We need the lid of a window robot's body, 60,000 a year. Sizes are mm from the body's centre on the glass, z outward, x lengthwise. The shell's deck below is domed: z 84.6 at the centre, 8 lower at y ±45, 23 lower at x ±125. Its middle is open, 212 x 52. The shell's sloping sides end at about x ±128 and y ±48. Screws of 2.6 come up through cups 6 wide, floors at z 64.5, at (±76, ±34). A control board, top face z 75.6, hangs from the lid by screws at (±28.5, 0). On it stands a light ring, 49 x 29 up to z 82.3, then 46.3 x 26.3 up to z 84.8; trap it and leave it visible. A power jack stands at x -57: M8 bush, 7.2 across flats, 11 above its shoulder. A nut, 13 across flats, holds it from above. Its angled plug has a screwed ring and points to -x. The robot, 1.1 kg, may lie on this face.

The lid is a visible domed skin that carries a board, a ring and a jack, so I mould it in ABS, 2.2 mm thick at the crown and 1.9 mm at the sloping ends, with all posts on the underside. Its crown follows the deck's dome and is highest, at z 86.5, beside the light ring's ends. The outer edge has a 0.9 mm radius.

Four posts, 5.6 mm across at the foot, reach down into the shell's cups. Two shorter ones carry the board. An oval opening shows the light ring, and a shoulder at z 82.3 traps it against the board.

The posts' screw holes run on into the skin, to keep sink marks off the visible face. Holes 7.3 mm deep in the board posts and 9.4 mm in the other four would end 3.4 and 2.6 mm under it, where the skin is 2.2 mm. So the board posts' holes are 9.1 mm deep and the others 10.2 mm, which leaves about 1.7 mm over them. A fine texture hides what sink is left.

The jack stands in a well, 42 x 20 mm at its floor, which runs toward -x for the plug. The floor is at z 72, so the bush ends at z 81, about 3 mm under the crown there, and the robot doesn't rest on it. The floor is 2 mm thick. Its hole has two flats, 7.4 mm apart, which keep the jack from turning while the plug's ring is screwed on.

CAD program (CadQuery, mm):

```python
"""Top cover."""

import math
import cadquery as cq

DRAFT = 1.0
CORNER_R, ROOT_R = 1.0, 0.7  # inside radii at the well's floor, and round the well where it meets the underside
BOSS_D = 5.6
PILOT_D = 2.1
PLATE = 2.0
BOARD_T = 1.6
SLIP = 0.1  # play on each side of the jack's bush in its hole
DISC_X = 75.0
HALF_L, HALF_W, FULLNESS = 138.0, 62.5, 0.65
WALL = 2.2
CREASE_Z = 49.5
CREASE_INSET = 0.5
RIDGE_Z, RIDGE_L, RIDGE_W, RIDGE_STRAIGHT, RIDGE_FULLNESS = 80.0, 111.0, 46.0, 54.0, 0.45  # the outline that the shell's sloping sides aim at
CROWN_Z = 87.0  # at the centre, where the light ring's opening cuts it away
CROWN_ALONG, CROWN_ACROSS = (125.0, 12.0, 11.0), (45.0, 8.0)  # how far out, and how much the dome has fallen there (evenly, and more toward the ends)
OVAL_L, OVAL_W, OVAL_Z = 48.0, 28.0, 84.8
WELL_X, WELL_L, WELL_W, WELL_Z = -67.0, 42.0, 20.0, 72.0
SOCKET_X = -57.0
SOCKET_D = 8.0
SOCKET_FLAT = 3.6
COVER_POSTS = [(sx * 76.0, sy * 34.0) for sx in (1, -1) for sy in (1, -1)]
COVER_POST_Z = 64.5
KEY_BOARD_Z = 74.0
KEY_POSTS = [(-28.5, 0.0), (28.5, 0.0)]
KEY_BOARD_TOP = KEY_BOARD_Z + BOARD_T
RING_SHOULDER_Z = 82.3


def level(z, x=0.0):
    return cq.Workplane("XY", origin=(x, 0, z))


def slope(degrees):
    return math.tan(math.radians(degrees))


def cones(places, d, z0, z1, draft=DRAFT):
    """Bosses or holes of diameter d at z0 that narrow toward z1."""
    high = z1 - z0
    cone = cq.Solid.makeCone(d / 2, d / 2 - high * slope(draft), high)
    return level(z0).pushPoints(places).eachpoint(lambda loc: cone.moved(loc), True)


def oval(length, width, z0, z1, draft=DRAFT, x=0.0):
    """A stadium of that size at z0 that narrows toward z1."""
    less = 2 * (z1 - z0) * slope(draft)
    return (
        level(z0, x)
        .slot2D(length, width)
        .workplane(offset=z1 - z0)
        .slot2D(length - less, width - less)
        .loft(ruled=True)
    )


def quarter(z, half_l, half_w, straight, fullness):
    """The poles of one rounded corner of the body's plan."""
    return [
        cq.Vector(straight, half_w, z),
        cq.Vector(straight + fullness * (half_l - straight), half_w, z),
        cq.Vector(half_l, fullness * half_w, z),
        cq.Vector(half_l, 0, z),
    ]


def dome(depth=0.0):
    """All that lies deeper than that under the cover's crown."""
    crown = cq.Face.makeSplineApprox(
        [[cq.Vector(x, y, dome_z(x, y, depth)) for y in range(-70, 71, 14)] for x in range(-150, 151, 25)],
        tol=0.001,
    )
    return cq.Solid.extrudeLinear(crown, cq.Vector(0, 0, -90))


def dome_z(x, y, depth=0.0):
    (length, fall, end_fall), (width, side_fall) = CROWN_ALONG, CROWN_ACROSS
    return CROWN_Z - depth - fall * (x / length) ** 2 - end_fall * (x / length) ** 4 - side_fall * (y / width) ** 2


def cover_edge():
    """The cover's outline: where the shell's sloping sides meet the cover's underside."""
    low = quarter(CREASE_Z, HALF_L - CREASE_INSET, HALF_W - CREASE_INSET, DISC_X, FULLNESS)
    high = quarter(RIDGE_Z, RIDGE_L, RIDGE_W, RIDGE_STRAIGHT, RIDGE_FULLNESS)
    rulings = [[cq.Vector(q[0].x * f, q[0].y, q[0].z) for q in (low, high)] for f in (0, 0.35, 0.7)]
    curves = [cq.Edge.makeBezier(q) for q in (low, high)]
    rulings += [[c.positionAt(k / 8, mode="parameter") for c in curves] for k in range(9)]
    points = []
    for a, b in rulings:
        f = 0.5
        for _ in range(40):
            p = a + (b - a) * f
            f += 0.5 * (dome_z(p.x, p.y, WALL) - p.z) / (b.z - a.z)
        points.append((p.x, p.y))
    half = points + [(x, -y) for x, y in points[-2:0:-1]]
    return [(s * x, s * y) for s in (1, -1) for x, y in half]


def well(grow=0.0):
    """The well in the cover for the angled power plug."""
    hollow = oval(WELL_L + 2 * grow, WELL_W + 2 * grow, WELL_Z - grow, CROWN_Z + 2, -5, WELL_X)
    return hollow.faces("<Z").edges().fillet(CORNER_R + grow)


def socket_hole():
    """Its two flats keep the jack from turning as the plug's ring is screwed on"""
    flats = level(WELL_Z, SOCKET_X).box(2 * (SOCKET_FLAT + SLIP), 2 * SOCKET_D, 4 * PLATE)
    return level(WELL_Z, SOCKET_X).circle(SOCKET_D / 2 + SLIP).extrude(-PLATE).intersect(flats)


inside = (
    well(PLATE)
    .union(oval(OVAL_L + 1.6, OVAL_W + 1.6, RING_SHOULDER_Z, CROWN_Z, -DRAFT))
    .union(cones(COVER_POSTS, BOSS_D, COVER_POST_Z, 78, -DRAFT))
    .union(cones(KEY_POSTS, BOSS_D, KEY_BOARD_TOP, CROWN_Z, -DRAFT))
    .intersect(dome(WALL / 2))
)

part = (
    level(55)
    .spline(cover_edge(), periodic=True, makeWire=True)
    .extrude(35)
    .intersect(dome())
    .faces(">Z")
    .edges()
    .fillet(0.9)
    .cut(dome(WALL))
    .union(inside)
)

# round the well
around_well = cq.selectors.BoxSelector((WELL_X - 30, -WELL_W, 0), (WELL_X + 30, WELL_W, CROWN_Z))
underside = min(sorted(part.faces().vals(), key=lambda f: f.Area())[-2:], key=lambda f: f.Center().z)
part = part.newObject([underside]).edges(around_well).fillet(ROOT_R)

part = (
    part.cut(well())
    .cut(oval(OVAL_L - 1.4, OVAL_W - 1.4, RING_SHOULDER_Z - 1, OVAL_Z, -DRAFT))
    .cut(oval(OVAL_L - 1.1, OVAL_W - 1.1, OVAL_Z, CROWN_Z + 1, -25))
    .cut(socket_hole())
)

# they run into the skin, against sink marks
part = part.cut(cones(COVER_POSTS, PILOT_D + 0.1, COVER_POST_Z, COVER_POST_Z + 10.2, 0.6)).cut(
    level(KEY_BOARD_TOP).pushPoints(KEY_POSTS).circle(PILOT_D / 2).extrude(9.1)
)

result = part
```
